- Carries a drone's batteries and ballast under its body, open, for quick changes.
- Datum: tray centre.
- Load: two packs, each 200 x 90 x 65 mm, side by side across x, with ballast: 245 N in all, and 6.5 times that in a hard landing. Straps hold everything and need some choice of position.
- Hangers: flat pads under the tray with M4 bolts at x = ±135, y = ±41 and ±56. Their uprights start at x = ±152.
- A 10 mm square rail runs across under each end, at y = ±109.5, fixed with 4 mm rivets at x = ±102 and ±122. Nothing may stand up above the tray there.
- Rain, grit, -10 to 40 °C.
- 1,000 a year.

Straps want long slots, and long slots cut the path from load to hangers. The sheet is 280 x 258 mm and 4 mm thick, laser-cut, so slots cost only cutting time.

Four slots, 208 x 12 mm, run along y at x = ±56 and ±88, so a strap can sit anywhere along the packs. They leave 25 mm of sheet at each end, above the rails. Normally the rails carry most of the bending there. If they worked loose, each strip would take 4,450 N mm for each g where it is narrowest: 4,450 / 67 mm³ = 66 MPa, or 432 MPa in a hard landing. 7075-T6 only just holds that; 6061-T6 would bend.

Tabs reach out to x = ±150 at the hangers and put 15 mm of metal outside the bolts, 2 mm short of the uprights. Rivet holes are countersunk from above, so the top stays flat. Shorter slots and a row of 3.4 mm holes complete the pattern. Anodising protects it.

The model, in CadQuery:

```python
"""Tray."""

import cadquery as cq

M3_CLEAR, M4_CLEAR = 3.4, 4.5
RIVET_D = 4
PINCH_Y = 56
HANGER_BOLT_Y = (41, PINCH_Y)
TRAY_SIZE = (280, 258)
TRAY_T = 4
TRAY_CORNER = 14
TRAY_TAB = (150, 42, 78)
TRAY_BOLT_X = 135
RAIL_Y = 109.5
RAIL_RIVET_X = (102, 122)
TRAY_SLOTS = [((s * x, 0), 208, 12, 90) for x in (56, 88) for s in (1, -1)]
TRAY_SLOTS += [((s * x, t * 54), 42, 5, 90) for x in (17, 117) for s in (1, -1) for t in (1, -1)]
TRAY_SLOTS += [((0, t * 93), 34, 9, 0) for t in (1, -1)]

TRAY_BOLTS = [(s * TRAY_BOLT_X, t * y) for s in (1, -1) for t in (-1, 1) for y in HANGER_BOLT_Y]
RAIL_HOLES = [s * x for s in (1, -1) for x in RAIL_RIVET_X]
RAIL_RIVETS = [(x, y) for y in (-RAIL_Y, RAIL_Y) for x in RAIL_HOLES]


def tray_blank():
    x, y, (tab, near, far) = TRAY_SIZE[0] / 2, TRAY_SIZE[1] / 2, TRAY_TAB
    quarter = [(x, near - 10), (tab, near), (tab, far - 10), (x, far), (x, y - TRAY_CORNER), (x - TRAY_CORNER, y)]
    right = [(a, -b) for a, b in quarter[::-1]] + quarter
    tray = (
        cq.Workplane("XY")
        .polyline(right + [(-a, -b) for a, b in right])
        .close()
        .extrude(TRAY_T)
        .edges("|Z")
        .fillet(4)
    )
    for centre, length, width, direction in TRAY_SLOTS:
        tray = tray.cut(cq.Workplane("XY").center(*centre).slot2D(length, width, direction).extrude(TRAY_T))
    return (
        tray.faces(">Z")
        .workplane(origin=(0, 0, TRAY_T))
        .pushPoints(TRAY_BOLTS)
        .hole(M4_CLEAR)
        .faces(">Z")
        .workplane(origin=(0, 0, TRAY_T))
        .rarray(1, 25, 1, 5)
        .hole(M3_CLEAR)
    )


result = (
    tray_blank()
    .faces(">Z")
    .workplane(origin=(0, 0, TRAY_T))
    .pushPoints(RAIL_RIVETS)
    .cskHole(RIVET_D + 0.1, RIVET_D + 3.1, 90)
)
```
